Under the belly of a walking robot hangs a holder for the body's battery, a router and the stop button. Measure from the centre of the belly plate's underside, seen from the robot's front: x right, y back, z up.

- Four M3 screws hold it to the plate at x ±26, y 34 and 74.
- The pack, 30 x 60 x 22 mm, is centred at (0, 54) and slides out to the front. A door closes it with two M3 screws at x ±19.5, z -11.3.
- The router, 18 x 50 x 12 mm, is centred at (41, 54); its lead leaves at the back.
- The stop button faces back at x -39, z -12.5. It needs a 16.2 mm hole, has a 29 mm head that stands 20.6 mm out from its panel and a 20 mm ring nut, and reaches 23 mm in from its panel's outer face. People hit it hard.
- When the legs lose power the robot, 140 N, can come down on this part and on a steel lifting eye, which hangs under the plate at (-51, -51) and reaches down to z -36. Neither pack nor button may touch the floor.
- Two a year.

One ABS print can hold all three units, and at two a year needs no tooling. It prints on its flange. Both pockets are open at the top, where the belly plate closes them, so router and box go up together.

The pack has 0.3 mm of play a side over a 2 mm floor. Its side walls are 3.5 mm thick and run 6 mm below that floor as skids. They end at z -30.6, while the button's head ends at -27, so the skids land before it. The eye at the front is 5.4 mm lower still, so with both skids down on a flat floor the body lies nose up by atan(5.4 / 131) = 2.4°, and the skids touch at the rear ends of their flats, at y 80. The button's head reaches 27 mm further back, which brings it 1.1 mm lower and leaves 2.5 mm under it. The body does not stay so: the line from the eye to the end of the skid at x 19 crosses y 0 at x -51 + 70 × 51 / 131 = -24, and the robot's weight, near x 0, tips it over that line toward +x until a limp leg props it. That lifts the button, which is on the other side. Even with the whole weight resting on one skid's end, ABS that yields at 40 MPa needs only 140 / 40 = 3.5 mm², 1 mm of the skid's length: it dents there and holds. The sloped ends let them slide over an edge.

Posts beside the mouth take heat-set M3 inserts for the door, which is opened often. The button sits in a 3.5 mm panel, braced by the 2 mm flange above and a 2 mm web at its free end, so that a hard push does not bend it. A 10 mm notch lets the router's lead out.

The part in FreeCAD (millimetres):

```python
"""Battery box. Hangs under the bottom plate, whose bars close its two pockets. The pack slides out at the front."""

import FreeCAD as App
import Part
from FreeCAD import Vector

FRAME = 74  # the belly plate's outer bars are centred on a square of this half side
CLEAR = {2: 2.4, 2.2: 2.5, 2.5: 2.9, 3: 3.4, 4: 4.5, 8: 9}
INSERT_D = 4
INSERT_HOLE = 5
PRINT_FIT = 0.15
INNER_FRAME = 34
HUB_Y = (INNER_FRAME + FRAME) / 2
HUB_HOLES = (52, FRAME - INNER_FRAME)
BODY_BATTERY, ROUTER, ROUTER_X, BOX_T = (30, 60, 22), (18, 50, 12), 41, 2
BOX_PLAY, SKID_T, SKID_H = 0.3, 3.5, 6  # the side walls stand out under the floor, and take a landing past the pack and the stop button
BOX_DOOR_W = 47
BOX_DOOR_HOLES = 39
LEAD_NOTCH = 10
BOX_MOUTH, BOX_DEPTH = HUB_Y - BODY_BATTERY[1] / 2 - BOX_PLAY, BODY_BATTERY[2] + 2 * BOX_PLAY
BOX_BACK = 2 * HUB_Y - BOX_MOUTH + BOX_T
STOP_X, STOP_Z, STOP_PANEL_T, STOP_PANEL_END = -39, -12.5, 3.5, -54  # the stop button faces back from a panel on the battery box
STOP_HOLE = 16.2
SIDES = (-1, 1)


def holes(spots, d, depth, into):
    return [Part.makeCylinder(d / 2, depth, p, into) for p in spots]


def block(x, y, z):
    """A box between the limits given along each axis."""
    return Part.makeBox(x[1] - x[0], y[1] - y[0], z[1] - z[0], Vector(x[0], y[0], z[0]))


def about(size, centre=0):
    return centre - size / 2, centre + size / 2


def plate(x, thickness, points):
    """A plate standing across the X axis, from its outline in Y and Z."""
    outline = [Vector(x, y, z) for y, z in points]
    return Part.Face(Part.makePolygon(outline + outline[:1])).extrude(Vector(thickness, 0, 0))


BOX_DOOR_SPOTS = [Vector(s * BOX_DOOR_HOLES / 2, BOX_MOUTH, -BOX_DEPTH / 2) for s in SIDES]
HUB_SPOTS = [Vector(i * HUB_HOLES[0] / 2, HUB_Y + j * HUB_HOLES[1] / 2, 0) for i in SIDES for j in SIDES]
STOP_SPOT = Vector(STOP_X, BOX_BACK, STOP_Z)

half, end, (w, l, h) = BODY_BATTERY[0] / 2 + BOX_PLAY, 2 * HUB_Y - BOX_MOUTH, ROUTER

box = block((-HUB_HOLES[0] / 2 - 5, ROUTER_X), about(HUB_HOLES[1] + 10, HUB_Y), (-BOX_T, 0))
box = box.fuse(block(about(2 * half), (BOX_MOUTH, end + BOX_T), (-BOX_DEPTH - BOX_T, 0)))
side = [(BOX_MOUTH, 0), (BOX_MOUTH, -BOX_DEPTH - BOX_T), (BOX_MOUTH + SKID_H, -BOX_DEPTH - BOX_T - SKID_H), (end + BOX_T - SKID_H, -BOX_DEPTH - BOX_T - SKID_H),
        (end + BOX_T, -BOX_DEPTH - BOX_T), (end + BOX_T, 0)]
for x in (half, -half - SKID_T):
    box = box.fuse(plate(x, SKID_T, side))
box = box.fuse(block(about(BOX_DOOR_W), (BOX_MOUTH, BOX_MOUTH + INSERT_HOLE + 1.5), (-BOX_DEPTH - BOX_T, 0)))  # posts for the door
box = box.cut(block(about(2 * half), (BOX_MOUTH, end), (-BOX_DEPTH, 0)))

router = block(about(w + 2 * (BOX_T + PRINT_FIT), ROUTER_X), about(l + 2 * (BOX_T + PRINT_FIT), HUB_Y), (-(h + PRINT_FIT + BOX_T), 0))
corners = [e for e in router.Edges if e.BoundBox.ZLength > 1]
box = box.fuse(router.makeFillet(BOX_T, corners))
box = box.cut(block(about(w + 2 * PRINT_FIT, ROUTER_X), about(l + 2 * PRINT_FIT, HUB_Y), (-h - PRINT_FIT, 0)))
box = box.cut(block(about(LEAD_NOTCH, ROUTER_X), (HUB_Y, HUB_Y + l), (-LEAD_NOTCH, 0)))  # way out for the router's lead

gusset = HUB_Y + HUB_HOLES[1] / 2 - 10
box = box.fuse(block((STOP_PANEL_END, -half), (gusset, BOX_BACK), (-BOX_T, 0)))  # the stop button's panel, braced above and at its free end
box = box.fuse(block((STOP_PANEL_END, -half), (BOX_BACK - STOP_PANEL_T, BOX_BACK), (-BOX_DEPTH - BOX_T, 0)))
box = box.fuse(plate(STOP_PANEL_END, BOX_T, [(gusset, 0), (gusset, -BOX_T), (BOX_BACK - STOP_PANEL_T, -BOX_DEPTH - BOX_T), (BOX_BACK - STOP_PANEL_T, 0)]))
box = box.removeSplitter()

box = box.cut(holes([STOP_SPOT], STOP_HOLE, STOP_PANEL_T, Vector(0, -1, 0)))
box = box.cut(holes(HUB_SPOTS, CLEAR[3], BOX_T, Vector(0, 0, -1)))
box = box.cut(holes(BOX_DOOR_SPOTS, INSERT_D, INSERT_HOLE, Vector(0, 1, 0)))

result = box.removeSplitter()
Part.show(result)
```
